When the robot backs on to its charging dock, two sprung pins push forward on its contacts with 20 N each. The contacts sit in an upright insulating plate, and this part holds that plate to the chassis.

Datum: the chassis seat, and the plate's flat front side. Two M5 threads in the seat lie 18 mm ahead of the plate and 14 mm apart. The plate is 45 mm wide and starts 12 mm above the seat. It has two 5.5 mm holes, 30 mm apart, 24 mm above the seat. The contacts are 66 and 98 mm up.

Live terminals begin 60 mm above the seat; stay 5 mm below them. There is room for 60 mm of width and 40 mm ahead of the plate. We make 2,000 robots a year.

Both pins together push 40 N at a mean height of 82 mm, so this is a small bracket in bending. I make it as an angle of 4 mm S355, laser cut, bent once, tapped and zinc plated.

The upright is 45 mm wide, like the plate it backs. Just above the foot it sees 40 x 78 = 3,120 Nmm, or 26 MPa; the foot, weakened by its two holes, sees about 37. Stiffness matters more than strength here, because the contacts must not give way as the robot docks.

The upright ends 42 mm above the seat. That backs the plate over 30 mm and stays 18 mm below the live terminals.

The foot points forward, the way the pins push, so its front edge bears on the seat. The plate's screws go into threads in the 4 mm steel, so no nuts are needed behind it. The foot's 5.8 mm holes leave some adjustment.

The part in CadQuery (millimetres):

```python
"""Contact stay."""

import cadquery as cq

SEAT_Z = 50
STAY_T, STAY_FEET = 4, [(-18, -7), (-18, 7)]  # steel stays behind the stop buttons and the charge port
CARRIER_W = 45
CARRIER_Z = (62, 166)
CARRIER_BOLTS = 30
CARRIER_BOLT_Z = 74
CARRIER_LAP = 30

FOOT_HOLE = 5.8
CARRIER_HOLE = 5  # tapped
toe = STAY_FEET[1][0] - 7
top = CARRIER_Z[0] + CARRIER_LAP - SEAT_Z

# A strip along y, bent with an inner radius of STAY_T
stay = (
    cq.Workplane("XZ")
    .moveTo(toe, 0)
    .lineTo(-2 * STAY_T, 0)
    .tangentArcPoint((0, 2 * STAY_T), relative=False)
    .lineTo(0, top)
    .lineTo(-STAY_T, top)
    .lineTo(-STAY_T, 2 * STAY_T)
    .tangentArcPoint((-2 * STAY_T, STAY_T), relative=False)
    .lineTo(toe, STAY_T)
    .close()
    .extrude(CARRIER_W / 2, both=True)
)

feet = cq.Workplane("XY").pushPoints(STAY_FEET).circle(FOOT_HOLE / 2).extrude(STAY_T)

carrier = (
    cq.Workplane("YZ")
    .pushPoints([(y, CARRIER_BOLT_Z - SEAT_Z) for y in (-CARRIER_BOLTS / 2, CARRIER_BOLTS / 2)])
    .circle(CARRIER_HOLE / 2)
    .extrude(-STAY_T)
)

result = stay.cut(feet).cut(carrier)
```
